Outlet under the 20 litre tank of a crop-spraying drone. It feeds two pumps, holds a strainer and lets the tank be drained. Datum: the tank floor's underside, on the outlet's vertical axis.

- Tank socket: 32.2 mm bore, 12 mm deep, widened to 36.7 mm over its lowest 4 mm for an O-ring of 32 × 3. Its lower face takes two 3.5 mm thread-forming screws, 26 mm fore and aft of the axis.
- Pumps: one each side, on a common axis 40 mm down. Their flat inlets face the axis at 33.6 mm, with a 1.6 mm compressed seal, and are drawn up by M32 × 2 union nuts.
- Drain: an M32 × 2 cap with the same seal, opened by hand.
- Strainer: 23.7 mm across, 59.6 mm long, taken out downward. All liquid must pass it.
- Flow: 10 l/min in all.
- Pesticides and fertilisers.
- 20,000 a year.

Four openings and a strainer seat in one piece call for a moulding. Glass-filled polypropylene stands the chemicals and stays stiff under the nuts.

The upright is 32 mm across where it enters the socket. The O-ring then has 2.35 mm for its 3 mm cord, a squeeze of 22%. The top ends 0.5 mm below the tank floor's underside, so it makes no dam. A 3.5 mm flange takes the two screws.

A ledge with an 18 mm hole, 16 mm down, stops the strainer from below. The upright ends 74 mm down, so the drain cap holds the strainer against that ledge, and liquid can reach the pumps only through it.

The side ports end 32 mm from the axis, which leaves 1.6 mm for each seal. The main bores widen toward their mouths so that the cores draw out. The three M32 × 2 threads are cut after moulding, 10 mm long, which leaves them without parting lines.

CAD program (CadQuery, mm):

```python
"""Outlet tee. Its upright holds the strainer between a ledge and the drain cap."""

import math
import cadquery as cq


def tan(degrees):
    return math.tan(math.radians(degrees))


PORT_D = 32
PUMP_Z = -40
TEE_END = 32
STUD_H = 12
TEE_BORE = 24
OUTLET_SCREW = 26
OUTLET_FLANGE = 3.5

TEE_TOP, TEE_LOW, TEE_LEDGE, STRAINER_BORE = -0.5, PUMP_Z - 34, -16, 18


def section(inset):
    """The flange's rounded outline, drawn in by inset."""
    return cq.Sketch().rect(39 - 2 * inset, 8 - 2 * inset).vertices().fillet(1 - inset)


r, neck = PORT_D / 2, -STUD_H - 1

# Screw flange, narrowing towards both ends and flat on top
reach = OUTLET_SCREW + 5
flange_z = 4 - STUD_H - OUTLET_FLANGE - OUTLET_SCREW * tan(0.6)
flange = (
    cq.Workplane("XZ", origin=(0, 0, flange_z))
    .placeSketch(section(0), section(reach * tan(0.6)).moved(cq.Location(cq.Vector(0, 0, reach))))
    .loft(ruled=True)
    .mirror("XZ", union=True)
    .cut(cq.Workplane("XY", origin=(0, 0, -STUD_H)).box(60, 80, 20, centered=(True, True, False)))
)

# Upright
upright = (
    cq.Workplane("XZ")
    .polyline([
        (0, TEE_TOP), (r - 1, TEE_TOP), (r, TEE_TOP - 2), (r, neck), (r - 0.6, neck),
        (r - 0.6, TEE_LOW + 12), (r, TEE_LOW + 11), (r, TEE_LOW), (0, TEE_LOW),
    ])
    .close()
    .revolve(360, (0, 0, 0), (0, 1, 0))
)

# Side ports
ports = (
    cq.Workplane("XZ", origin=(0, 0, PUMP_Z))
    .polyline([
        (-TEE_END, 0), (-TEE_END, r), (12 - TEE_END, r), (14 - TEE_END, 14),
        (TEE_END - 14, 14), (TEE_END - 12, r), (TEE_END, r), (TEE_END, 0),
    ])
    .close()
    .revolve(360, (0, 0, 0), (1, 0, 0))
)

# Upright's bore, which widens away from the strainer ledge
wide = TEE_BORE / 2 + 60 * tan(0.7)
bore = (
    cq.Workplane("XZ")
    .polyline([
        (0, TEE_LEDGE - 60), (wide, TEE_LEDGE - 60), (TEE_BORE / 2, TEE_LEDGE),
        (STRAINER_BORE / 2, TEE_LEDGE), (STRAINER_BORE / 2 + 2 * tan(3), TEE_LEDGE + 2),
        (TEE_BORE / 2, TEE_LEDGE + 2), (wide, TEE_LEDGE + 62), (0, TEE_LEDGE + 62),
    ])
    .close()
    .revolve(360, (0, 0, 0), (0, 1, 0))
)

# Side ports' bore, which widens towards both ends
mouth = 11 + TEE_END * tan(1.5)
cross_bore = (
    cq.Workplane("XZ", origin=(0, 0, PUMP_Z))
    .polyline([(-TEE_END, 0), (-TEE_END, mouth), (0, 11), (TEE_END, mouth), (TEE_END, 0)])
    .close()
    .revolve(360, (0, 0, 0), (1, 0, 0))
)

screw_holes = (
    cq.Workplane("XY", origin=(0, 0, -STUD_H))
    .pushPoints([(0, OUTLET_SCREW), (0, -OUTLET_SCREW)])
    .circle(3.9 / 2)
    .extrude(-5)
)

result = flange.union(upright).union(ports).cut(bore).cut(cross_bore).cut(screw_holes)
```
